We need the vacuum body of a cold cathode gauge, 1,500 a year. Heights are from the flange face.

- Vessel: DN 25 KF, Ø40, rim 3, back 15°, recess Ø26.2 x 2.5; clamp bore Ø32.
- Measuring space: Ø22.5, from 26 up.
- Pole insert: Ø23.9 x 5, stopping at 26. A DIN 472 circlip for bore 24 (1.2 thick, groove Ø25.2) holds it with 0.2 play.
- Rear pole: skirt Ø24.95 outside, Ø22.5 inside, ending at 44.5. The joint is permanent, leak tight and flush inside.
- Magnet unit: bore Ø29.2, slid on from above. Its 30° conical seat (from the axis) measures Ø30 at height 20.
- Locking plate: 1 thick, from 17.8 to 18.8, with a hollow nose of radius 14.1. Pushed in radially, it must draw the magnet unit down; it enters up to 0.7 lower.

A magnetic field must cross the wall. Inside: high vacuum, or 9 bar.

The field must cross the wall and the rear pole must be joined for good, so I take 304L: non-magnetic and weldable. It is turned from bar, with flange face, bores and circlip groove in one chucking.

The neck is Ø30, inside the clamp's Ø32. Above the 30° cone the tube drops to Ø28.9, which leaves the magnet unit 0.15 mm a side. The lock groove is Ø27 with a 30° flank, so a plate pushed inward is forced down. The wall there is 1.5 mm; at 9 bar it sees 0.9 x 12 / 1.5 = 7.2 MPa.

The circlip groove is 1.6 wide and runs on 0.2 under the insert, on the side that carries no load.

At the top, a lip 0.6 high with a Ø25 bore centres the pole's skirt and melts into the weld. The outside is cut back to Ø26.5 there, so the bead stays below the sliding surface.

The part in build123d (millimetres):

```python
"""Chamber."""

import math
from build123d import *

EDGE, FINE_EDGE = 0.3, 0.1  # edge breaks
LEAD_ANGLE = 30  # of lead-ins, from the axis
LEAD = math.tan(math.radians(LEAD_ANGLE))
M4_PITCH = 0.7
FLANGE_D, FLANGE_T, FLANGE_TAPER = 40, 3, 15
RECESS_D, RECESS_H = 26.2, 2.5  # takes the KF centring ring
NECK_D, NECK_FILLET = 30, 0.5  # within the 32 bore of the KF clamp
TUBE_D = 28.9
SHOULDER_Z = 20  # foot of the cone that stops and centres the magnet unit
MOUTH_D, CELL_D = 24, 22.5  # inlet and measuring space
SEAM_Z = 44.5
SKIRT_D = 25
LIP_H = 0.6
WELD_D, WELD_L, WELD_RAMP = 26.5, 1.5, 1
INSERT_T = 5
INSERT_Z = 21
CLIP_GROOVE_D, CLIP_GROOVE_W, CLIP_PLAY = 25.2, 1.6, 0.2
CLIP_T = 1.2
PLATE_Z = 18
LOCK_T = 1
LOCK_NOSE_D = 28.2
CHANNEL_H = 0.8
LOCK_GROOVE_D, LOCK_FLANK = 27, 30
CLIP_Z = INSERT_Z - CLIP_PLAY - CLIP_T
LOCK_Z = PLATE_Z + CHANNEL_H - LOCK_T
LOCK_GROOVE_Z = LOCK_Z - M4_PITCH  # the plate still enters with its screw a whole turn loose
FLANK_ROOT_Z, FLANK_MOUTH_Z = (LOCK_Z + LOCK_T + (d - LOCK_NOSE_D) / 2 * math.tan(math.radians(LOCK_FLANK))
                               for d in (LOCK_GROOVE_D, NECK_D))
CHAMBER_H = SEAM_Z + LIP_H


def boss(d, z0, z1, mode=Mode.ADD):
    """A cylinder on the axis, between two heights."""
    with Locations((0, 0, (z0 + z1) / 2)):
        Cylinder(d / 2, z1 - z0, mode=mode)


def bore(d, z0, z1):
    boss(d, z0, z1, Mode.SUBTRACT)


def rims(builder, *circles):
    """The circular edges at each (diameter, height)."""
    return [edge for edge in builder.edges().filter_by(GeomType.CIRCLE)
            if any(math.dist((2 * edge.radius, edge.arc_center.Z), circle) < 0.001 for circle in circles)]


neck_z = FLANGE_T + (FLANGE_D - NECK_D) / 2 * math.tan(math.radians(FLANGE_TAPER))
tube_z, land = SHOULDER_Z + (NECK_D - TUBE_D) / 2 / LEAD, SEAM_Z - WELD_L
with BuildPart() as chamber:
    with BuildSketch(Plane.XZ):
        Polygon((0, 0), (FLANGE_D / 2, 0), (FLANGE_D / 2, FLANGE_T), (NECK_D / 2, neck_z),
                (NECK_D / 2, SHOULDER_Z), (TUBE_D / 2, tube_z), (TUBE_D / 2, land - WELD_RAMP),
                (WELD_D / 2, land), (WELD_D / 2, CHAMBER_H), (0, CHAMBER_H), align=None)
        Polygon((LOCK_GROOVE_D / 2, LOCK_GROOVE_Z), (NECK_D / 2, LOCK_GROOVE_Z), (NECK_D / 2, FLANK_MOUTH_Z),
                (LOCK_GROOVE_D / 2, FLANK_ROOT_Z), align=None, mode=Mode.SUBTRACT)
    revolve(axis=Axis.Z)
    bore(CELL_D, 0, CHAMBER_H)
    bore(SKIRT_D, SEAM_Z, CHAMBER_H)
    bore(MOUTH_D, 0, INSERT_Z + INSERT_T)
    bore(RECESS_D, 0, RECESS_H)
    bore(CLIP_GROOVE_D, CLIP_Z, CLIP_Z + CLIP_GROOVE_W)
    fillet(rims(chamber, (NECK_D, neck_z)), NECK_FILLET)
    chamfer(rims(chamber, (FLANGE_D, 0), (RECESS_D, 0), (MOUTH_D, RECESS_H)), EDGE)
    chamfer(rims(chamber, (FLANGE_D, FLANGE_T)), FINE_EDGE)

result = chamber.part
```
